Each arm of a quadcopter folds straight down by 90 degrees from this part, which ties it to the frame; 4,000 a year, used in rain. With x outward from the body's corner face and z = 0 on the arm's axis, frame plates lie at z = -23 and 17 with M4 bolts at x = -28 and -12, y = ±13, behind a notch 37.4 mm wide; the pivot is an M4 cross bolt at x = 15, z = -12, through the arm's barrel, 22.2 mm wide, and two 2 mm rubber washers to be squeezed by a fifth. Raised, the 25 mm arm tube is locked by a sleeve over x = 24.8 to 62.8, bored 31.3 mm, its thread of 6 mm lead cut to 34.1 mm, with a cone from 31 to 29.6 mm at x = 50.5 to 57. A wedge 18 mm wide, bonded under the tube at x = 36.6 to 56.8, completes that cone, so that the sleeve presses the tube up; it swings with the arm. A plug of 15.6 x 8 mm must pass inside along the arm, and the rotor lifts with 55 N at x = 317.

The rotor's lift turns the arm up about a pivot below it: 55 N x 302 mm = 16.6 N m. So I put a hood over the tube, open underneath. Lift then presses the tube into it, with about 395 N at its tip, x = 57. Where the hood leaves the block this bends it by 13.4 N m, roughly 30 MPa even without the sleeve's help.

The hood's back is 31 mm across and carries four thread ridges up to 33.6 mm, with the sleeve's cone at its tip. The mouth is about 25.3 mm wide at the pivot, which squeezes the washers, and a face at x = 9 stops the folded arm.

Behind the notch, a tang fills the 40 mm between the plates. Its four 7 mm bores take metal posts, since nylon would creep under the bolts. The plug passes on edge through an 11 x 19 mm way.

Glass-filled nylon is moulded with side pockets between ribs to avoid thick lumps. The pivot is reamed to 4.03 mm afterwards, and the posts' bores, cored with draft from 6.2 mm, to 7 mm.

CAD program (CadQuery, mm):

```python
"""Arm root."""

import math
import cadquery as cq

ARM_Z = 388
DRAFT = 0.6
WALL = 2
FLOOR_Z = 361
LINK_T = 2
FRAME_POST = (7, 40)
TUBE_D = 25
ROOT_LOW, ROOT_TOP, NOTCH_HALF = -23, 18, 18.5
TANG_BOLTS, TANG_BOSS = [(x, y) for x in (-28, -12) for y in (-13, 13)], 11
BLOCK_L, HOOD_END, HOOD_R, HOOD_TIP_R, HOOD_TAPER = 23, 57, 15.5, 14.8, 6.5
PIVOT_X, PIVOT_Z, PIVOT_HALF, STOP_X = 15, -12, 16.5, 9
PIVOT_HOLE = 4.03
WIRE_WAY = (11, 19)
LEAD, RIDGE_X, RIDGES, RIDGE_R = 6, 29, 4, 16.8
LINK_Z = FLOOR_Z + WALL
LINK_TOP = LINK_Z + LINK_T
FRAME_Z = LINK_TOP + FRAME_POST[1]
TANG_TOP = FRAME_Z - ARM_Z
ALONG_ARM = cq.Plane(origin=(0, 0, 0), xDir=(0, 0, 1), normal=(1, 0, 0))


def tan(degrees):
    return math.tan(math.radians(degrees))


def drafted(x0, x1, y0, y1, z0, z1, radius=0, draft=DRAFT, plane="XY"):
    """A block of full size at z0 that narrows toward z1."""
    sections = []
    for z in (z0, z1):
        by = 2 * abs(z - z0) * tan(draft)
        section = cq.Sketch().rect(x1 - x0 - by, y1 - y0 - by)
        if radius:
            section = section.vertices().fillet(radius).reset()
        sections.append(section.moved(cq.Location(((x0 + x1) / 2, (y0 + y1) / 2, z))))
    return cq.Workplane(plane).placeSketch(*sections).loft(ruled=True)


def parted(x0, x1, y0, y1, z0, z1):
    """A block with draft both ways from z = 0."""
    return drafted(x0, x1, y0, y1, 0, z0).union(drafted(x0, x1, y0, y1, 0, z1))


def peg(at, d, z):
    """A round boss of diameter d at z = 0 that narrows toward z."""
    high = abs(z)
    return cq.Workplane(obj=cq.Solid.makeCone(d / 2, d / 2 - high * tan(DRAFT), high, cq.Vector(*at, 0), cq.Vector(0, 0, z)))


def helical(section, x, start, sweep_angle):
    """A (length, radius) section swept along the right-hand lock thread, which passes the top at x."""
    path = cq.Wire.makeHelix(LEAD, LEAD * sweep_angle / 360, HOOD_R)
    coil = cq.Workplane("XZ").polyline([(r, z) for z, r in section]).close().sweep(path, isFrenet=True)
    place = ALONG_ARM.location * cq.Location((0, 0, x + LEAD * start / 360), (0, 0, 1), start)
    return cq.Workplane(obj=coil.val().moved(place))


def block_section(x, half, top, corner):
    side = [(half - 0.4, ROOT_LOW), (half, 0), (half - 0.3, top)]
    points = side + [(-y, z) for y, z in side[::-1]]
    return (
        cq.Sketch()
        .polygon(points + points[:1])
        .vertices("<Y").fillet(3).reset()
        .vertices(">Y").fillet(corner).reset()
        .moved(cq.Location((0, 0, x)))
    )


def root_pockets():
    """The pockets between the ribs on both sides of the root."""
    depth = 12
    side = cq.Plane.named("XZ", (0, 21, 0))
    pockets = (
        cq.Workplane(side)
        .polyline([(2.4, -19), (8.6, -19), (20.8, -12), (20.8, 13.5), (2.4, 14.5)])
        .close()
        .extrude(depth, taper=DRAFT)
    )
    for x, z, wide, tall, angle in (
        (7.4, 0, 1.8, 42, 0),
        (14.2, 10, 1.8, 42, 0),
        (0, 0, 50, 1.8, 0),
        (PIVOT_X, PIVOT_Z, 1.6, 26, 33),
    ):
        rib = drafted(x - wide / 2, x + wide / 2, z - tall / 2, z + tall / 2, 0, depth, draft=-DRAFT, plane=side)
        pockets = pockets.cut(rib.rotate((x, 0, z), (x, -1, z), angle))
    boss = cq.Solid.makeCone(5.4, 5.4 + depth * tan(DRAFT), depth, cq.Vector(PIVOT_X, 21, PIVOT_Z), cq.Vector(0, -1, 0))

    x0 = STOP_X - 2.3
    pockets = (
        pockets.cut(cq.Workplane(obj=boss))
        .cut(cq.Workplane("YZ", origin=(x0, 0, 0)).circle(HOOD_R - 0.2).extrude(BLOCK_L - x0))
        .cut(cq.Workplane().box(BLOCK_L - x0, HOOD_R - 0.1, -ROOT_LOW, centered=False).translate((x0, 0, ROOT_LOW)))
    )
    pockets = pockets.union(pockets.mirror("XZ"))
    head = cq.Workplane("XZ", origin=(PIVOT_X, 21, PIVOT_Z)).circle(8.4 / 2).extrude(21 - PIVOT_HALF)
    # holds the pivot nut
    nut = (
        cq.Workplane("XZ", origin=(PIVOT_X, -PIVOT_HALF, PIVOT_Z))
        .polygon(6, 7.2 / math.cos(math.radians(30)))
        .extrude(21 - PIVOT_HALF)
    )
    return pockets.union(head).union(nut)


def root_mouth():
    """The room under the hood in which the arm swings."""
    r = TUBE_D / 2 + 0.05
    stop = [(STOP_X + (z - PIVOT_Z) * tan(DRAFT), z) for z in (-25, 15)]
    swing = cq.Workplane("XZ").polyline(stop + [(HOOD_END + 2, 15), (HOOD_END + 2, -25)]).close().extrude(20, both=True)
    return (
        cq.Workplane("YZ")
        .moveTo(r, 0)
        .lineTo(r + 0.25, -24)
        .lineTo(-r - 0.25, -24)
        .lineTo(-r, 0)
        .threePointArc((0, TUBE_D / 2), (r, 0))
        .close()
        .extrude(HOOD_END + 1)
        .intersect(swing)
    )


def root_ways():
    """The wire way, and a pocket above and below it, all open toward the chassis."""
    wide, tall = (size / 2 for size in WIRE_WAY)
    pockets = [drafted(-6.5, 6.5, low, high, -4, STOP_X - 2.5, 1, plane="YZ") for low, high in ((ROOT_LOW + 2.5, -tall - 2.2), (tall + 2, ROOT_TOP - 3.6))]
    return [drafted(-wide, wide, -tall, tall, -4, STOP_X + 1, 3.5, plane="YZ"), *pockets]


def root_moulding():
    # ribbed block
    side = (
        cq.Workplane("XZ")
        .polyline([(0.1, 0), (0.35, ROOT_LOW), (STOP_X + 1, ROOT_LOW), (18, -19), (BLOCK_L - 0.15, -13.5), (BLOCK_L, 0), (BLOCK_L - 0.2, 19), (0.3, 19)])
        .close()
        .extrude(25, both=True)
    )
    root = (
        cq.Workplane("YZ")
        .placeSketch(block_section(0, 20, ROOT_TOP - 0.3, 4), block_section(BLOCK_L + 1, 17.6, 16.8, 9))
        .loft(ruled=True)
        .intersect(side)
    )

    # hood with its share of the lock thread
    upper = (
        cq.Workplane("XZ")
        .polyline([(0, -7.3), (HOOD_END - HOOD_TAPER, -7.3), (HOOD_END + 2, -5), (HOOD_END + 2, 20), (0, 20)])
        .close()
        .extrude(20, both=True)
    )
    hood = (
        cq.Workplane("XY")
        .polyline([(BLOCK_L - 1, 0), (BLOCK_L - 1, HOOD_R), (HOOD_END - HOOD_TAPER, HOOD_R), (HOOD_END - 0.1, HOOD_TIP_R), (HOOD_END + 1, 0)])
        .close()
        .revolve(360, (0, 0, 0), (1, 0, 0))
        .intersect(upper)
    )
    root = root.union(hood)
    section = [(-1.45, HOOD_R - 0.5), (-0.95, RIDGE_R), (0.95, RIDGE_R), (1.45, HOOD_R - 0.5)]
    share = drafted(0, 70, -13, 13, 5, 20, draft=15)
    for k in range(RIDGES):
        root = root.union(helical(section, RIDGE_X + LEAD * k, -65, 130).intersect(share))

    # tang between the two frame plates
    root = root.union(parted(-3.2, 1, -NOTCH_HALF, NOTCH_HALF, ROOT_LOW, ROOT_TOP))
    for _, y in TANG_BOLTS[:2]:
        root = root.union(parted(TANG_BOLTS[0][0], -1, y - 1.4, y + 1.4, ROOT_LOW, TANG_TOP))
    for at in TANG_BOLTS:
        for z in (ROOT_LOW, TANG_TOP):
            root = root.union(peg(at, TANG_BOSS, z))

    root = root.cut(drafted(4, 15, -5, 5, ROOT_TOP + 1, ROOT_TOP - 2, 1.5, 3))  # sunk panel on top
    root = root.cut(root_mouth()).cut(root_pockets())
    for way in root_ways():
        root = root.cut(way)
    return root


# metal posts take the bolts' preload
posts = cq.Workplane("XY", origin=(0, 0, ROOT_LOW)).pushPoints(TANG_BOLTS).circle(FRAME_POST[0] / 2).extrude(TANG_TOP - ROOT_LOW)
pivot = cq.Workplane("XZ", origin=(PIVOT_X, 0, PIVOT_Z)).circle(PIVOT_HOLE / 2).extrude(20, both=True)

result = root_moulding().cut(posts).cut(pivot)
```
